Design a fixed stud for the right cheek of a robot's turning frame, on which a link with a 40 mm eye can be hung. The frame offers a machined round face of about 72 mm with a 36 mm bore, 42 mm deep, square to it. Behind the bore a 28 mm cored hole runs on through the cheek and lets the air out. The link's eye needs 44 mm of journal, starting 8 mm off the face. The robot is delivered without a link, so the stud carries no working load as supplied. It must stay put through years of vibration and wash-down. Yearly need: 300.

With no working load to size it, the stud follows from its seat and its journal. It is one piece turned from S355 bar, then painted with the shank and the collar's seating face masked, since a coat of paint is thicker than the press fit's 0.04 mm. Paint on the journal keeps rust off until a link is fitted, and must come off then.

The shank is 36.04 mm in a 36 mm bore, so the press fit holds it without a thread or a screw. It is 40 mm long in a 42 mm hole: the end cannot touch bottom before the collar is home.

The collar, 50 mm across and 8 mm thick, stops the stud on the machined face and sets where the journal begins. It stands 7 mm proud of the shank all round, enough to bridge the bore's lead-in chamfer, and stays well inside the 72 mm face. The journal beyond is 40 mm in diameter and 44 mm long. With a plain end, nothing would keep a link's eye from sliding off as the frame turns. So the end has an M12 thread, 26 mm deep, for a screw and a 50 mm washer that are fitted with the link. The washer stands 5 mm over the journal all round and holds the eye on. It seats on the journal's end, so the eye must be a little under 44 mm wide to turn freely. A threaded plastic plug keeps paint and water out of the thread until then. Free edges have 1.5 mm chamfers, which start the shank in its bore and the eye on its journal.

The part in CadQuery (millimetres):

```python
"""Link stud."""

import math
import cadquery as cq

PRESS = 0.04

STUD_D = 36
EDGE = 1.5


class EyeThread:
    """In the journal's end, for the screw and washer that hold a link's eye on."""
    level = 52
    size, depth, raw = 12, 26, 1.75  # M12; raw is the pitch


# Collar, journal and press-fit shank
piece = (
    cq.Workplane("XY")
    .circle(50 / 2)
    .extrude(8)
    .edges("%CIRCLE")
    .chamfer(EDGE)
    .faces(">Z")
    .workplane(origin=(0, 0, 8))
    .circle(40 / 2)
    .extrude(52 - 8)
    .faces(">Z")
    .edges()
    .chamfer(EDGE)
    .faces("<Z")
    .workplane(origin=(0, 0, 0), offset=0)
)
shank = (
    cq.Workplane("XY", origin=(0, 0, -40))
    .circle((STUD_D + PRESS) / 2)
    .extrude(40)
    .faces("<Z")
    .edges()
    .chamfer(EDGE)
)
piece = piece.union(shank)

# Tapped hole with its tapping drill below the thread
d = round(EyeThread.size - EyeThread.raw + 0.01, 1)
deep = EyeThread.depth + 2 * EyeThread.raw
r = EyeThread.size / 2
tool = (
    cq.Workplane("XZ", origin=(0, 0, EyeThread.level))
    .polyline([
        (0, -deep - d / 2 * math.tan(math.radians(20))),
        (d / 2, -deep),
        (d / 2, -EyeThread.depth),
        (r, -EyeThread.depth),
        (r, 0),
        (0, 0),
    ])
    .close()
    .revolve(360, (0, 0, 0), (0, 1, 0))
)

result = piece.cut(tool)
```
